The main brush of a robot vacuum is taken out by its owner to cut off hair. This part holds the ball bearing at the brush's idle end and comes out with it.

Datum: the brush axis and the inner face of the housing's end plate.
- Bearing 683 (3 x 7 x 3 mm), lying 2 to 5 mm from the end plate.
- The end plate has a raised rim 3 mm deep round a slot 11.1 mm wide. The slot is open below and ends in a half-round of 5.55 mm radius about the axis.
- A removable guard closes the slot 13 mm below the axis.
- The brush's end flange turns 7 mm from the end plate.
- About 0.3 mm of end float is wanted.
- 6 N across the axis when the brush jams at this end; 1,390 rpm.
- Dust, hair and damp; 100,000 a year.

Since it leaves with the brush, the cap must slide in and out of its slot by hand and stay put without a screw. I give it the slot's own shape: 10.8 mm wide with a round top, 0.15 mm clear on each side, and a foot that stands on the guard. The flat sides keep it from turning.

Acetal slides well in the slot, and it gives enough for a 6.93 mm seat to grip the 7 mm bearing. A 5.2 mm relief behind the seat leaves a shoulder for the outer ring only, so the inner ring runs free. The outer face is closed by 0.9 mm of wall, so hair cannot enter from that side.

The cap is 4.7 mm thick, which leaves the 0.3 mm of float. About 1.9 mm of wall surrounds the bearing, and the foot is hollowed to a similar thickness so that it moulds without sinks.

CAD program (build123d, mm):

```python
"""Bearing cap. It is drawn where it sits in the robot: Y is up, the brush axis runs along Z at X -12, Y 20, and the end plate's inner face is at Z -76, with the brush toward +Z."""

from math import radians, tan
from build123d import *

WALL = 2.0
DRAFT = 1.0
RIB_DRAFT = 0.6
ROLLER = (-12.0, 20.0)
TUNNEL_X = (-76.0, 70.0)
GUARD_Z = 5.0


def outline(*points):
    """A closed sketch. (x, y) is a corner, (x, y, r) a rounded one, and (x, y, "arc") lies on an arc between its neighbours."""
    with BuildSketch() as sketch:
        with BuildLine():
            for before, here, after in zip(points[-1:] + points[:-1], points, points[1:] + points[:1]):
                if here[2:] == ("arc",):
                    ThreePointArc(before[:2], here[:2], after[:2])
                elif after[2:] != ("arc",):
                    Line(here[:2], after[:2])
        make_face()
        for x, y, *r in points:
            if r and r != ["arc"]:
                fillet(sketch.vertices().sort_by_distance((x, y, 0))[0], r[0])
    face = sketch.face()
    return face if face.normal_at().Z > 0 else -face


def rect(x0, x1, y0, y1, r=0):
    x0, x1, y0, y1 = *sorted((x0, x1)), *sorted((y0, y1))
    return outline(*[(x, y, r) if r else (x, y) for x, y in ((x0, y0), (x1, y0), (x1, y1), (x0, y1))])


def disc(d):
    return Face(Wire.make_circle(d / 2))


def flared(lump, way, r):
    """A lump that stands on z = 0, with a fillet round its root."""
    base = Solid.extrude(disc(1000), (0, 0, -way))
    whole = base.fuse(lump).solids()[0]
    floor = whole.faces().filter_by(Plane.XY).filter_by_position(Axis.Z, -0.01, 0.01)[0]
    return whole.fillet(r, floor.inner_wires().edges()).cut(base).solids()[0]


def slab(sketch, z0, z1, draft=0, mode=Mode.ADD, at=(Location(),), root=0, end=0):
    """Extrudes a sketch from level z0 to z1, narrowing by the draft, once at each place. root and end are the radii of fillets at z0 and z1."""
    way = 1 if z1 > z0 else -1
    lump = extrude(sketch, abs(z1 - z0), (0, 0, way), mode=Mode.PRIVATE).solids()[0]
    if draft:
        lump = lump.draft(lump.faces().sort_by(Axis.Z)[1:-1], Plane.XY, way * draft)
    if end:
        lump = lump.fillet(end, lump.faces().sort_by(Axis.Z)[::way][-1].edges())
    if root:
        lump = flared(lump, way, root)
    add([place * Pos(0, 0, z0) * lump for place in at], mode=mode)


def posts(points, d, z0, z1, draft=0, mode=Mode.ADD, at=Location()):
    """Round bosses or cored holes, d across at level z0 and narrowing toward z1."""
    with Locations(*[at * Pos(*p, z0) * Rot(0 if z1 > z0 else 180, 0, 0) for p in points]):
        h, base = abs(z1 - z0), (Align.CENTER, Align.CENTER, Align.MIN)
        if draft:
            Cone(d / 2, d / 2 - h * tan(radians(draft)), h, align=base, mode=mode)
        else:
            Cylinder(d / 2, h, align=base, mode=mode)


def holes(points, d, z0, z1, draft=0, at=Location()):
    posts(points, d, z0, z1, draft, Mode.SUBTRACT, at)


CUT = Mode.SUBTRACT
END_PLAY = 0.3
CAP_HALF = 5.4


def cap_outline(grow, foot):
    (y, z), r = ROLLER, CAP_HALF + grow
    return outline((y - r, foot), (y + r, foot), (y + r, z), (y, z + r, "arc"), (y - r, z))


x = TUNNEL_X[0]
with BuildPart() as cap:
    slab(cap_outline(0, GUARD_Z + WALL), x + END_PLAY, x + 5, RIB_DRAFT)
    holes([ROLLER], 6.93, x + 5, x + 2)  # seat of the 683 bearing
    holes([ROLLER], 5.2, x + 2, x + 1.2)
    slab(rect(ROLLER[0] - 3.6, ROLLER[0] + 3.6, 8.8, 14.6, 1), x + 5, x + 1.6, DRAFT, CUT)

result = cap.part
```
